Under the roof of a driverless sweeper hangs a dome lidar, 60 mm across and 240 g, that looks out through a hole and is pressed up against a foam ring. The plate holds it from below. With the lidar's axis as the datum, its base has four M3 threads on a 40 mm circle, at 45° to the machine's length, and its cable leaves in the middle through a 5 mm lead with a plug. Three plastic bosses, 14 mm across, come down from the roof to the level of that base, at 24 mm left and right and 32 behind, and at 39 straight ahead; each takes a 4.2 mm screw. The lidar gives off 8 W. Hard knocks reach ten times gravity. 300 a year.

Base and bosses end at one level, so a flat plate does the job and needs no fold: laser cut from 3 mm aluminium and tumbled. Aluminium also draws off some of the lidar's 8 W.

A 60 mm disc covers the lidar's base. Three arms taper from it to ends of 7 mm radius, as large as the bosses, so each boss sits fully on metal. A knock of ten times gravity puts 0.24 × 98 = 24 N on the plate. The single arm ahead takes 24 × 32 / (32 + 39) = 11 N of it and each arm behind 6.5 N, which is nothing for 3 mm; the thickness keeps the lidar level against its foam.

The boss holes are 4.5 mm and the lidar's 3.4 mm, which leaves their screws 0.15 and 0.2 mm all round. That is too little for the scatter of bosses bonded one by one, so the three must be bonded while screwed to a plate that is centred on the roof's hole. A 16 mm hole in the middle lets the cable through with its plug.

CAD program (build123d, mm):

```python
"""Lidar plate."""

from math import acos, atan2, cos, hypot, radians, sin
from build123d import *

CLEAR = {3: 3.4, 4: 4.5, 5: 5.5, 6: 6.6, 8: 9, 10: 11}  # clearance holes; a hole of the thread's own size is tapped
BOSS_D = 14
PLATE = 3
LIDAR_D = 60
LIDAR_PCD = 40
LIDAR_BOSSES = [(-24, -32), (24, -32), (0, 39)]


def circles(spots, d, mode=Mode.SUBTRACT):
    with Locations(*spots):
        Circle(d / 2, mode=mode)


def ring_of(count, pcd, start=0):
    return [(pcd / 2 * cos(radians(start + 360 * i / count)), pcd / 2 * sin(radians(start + 360 * i / count))) for i in range(count)]


def rounded(*lobes):
    """The outline that wraps circles (u, v, radius), given counter-clockwise."""
    tangents = []
    for (u0, v0, r0), (u1, v1, r1) in zip(lobes, lobes[1:] + lobes[:1]):
        out = atan2(v1 - v0, u1 - u0) - acos((r0 - r1) / hypot(u1 - u0, v1 - v0))
        tangents.append([(u + r * cos(out), v + r * sin(out)) for u, v, r in ((u0, v0, r0), (u1, v1, r1))])
    with BuildSketch() as outline:
        with BuildLine():
            for (start, end), (following, _) in zip(tangents, tangents[1:] + tangents[:1]):
                TangentArc(end, following, tangent=Line(start, end) % 1)
        make_face()
    return outline.sketch


with BuildPart() as plate:
    with BuildSketch():
        Circle(LIDAR_D / 2)
        for spot in LIDAR_BOSSES:
            add(rounded((0, 0, LIDAR_D / 3), (*spot, BOSS_D / 2)))
        circles(LIDAR_BOSSES, CLEAR[4])
        circles(ring_of(4, LIDAR_PCD, 45), CLEAR[3])
        circles([(0, 0)], 16)
    extrude(amount=-PLATE)

result = plate.part
```
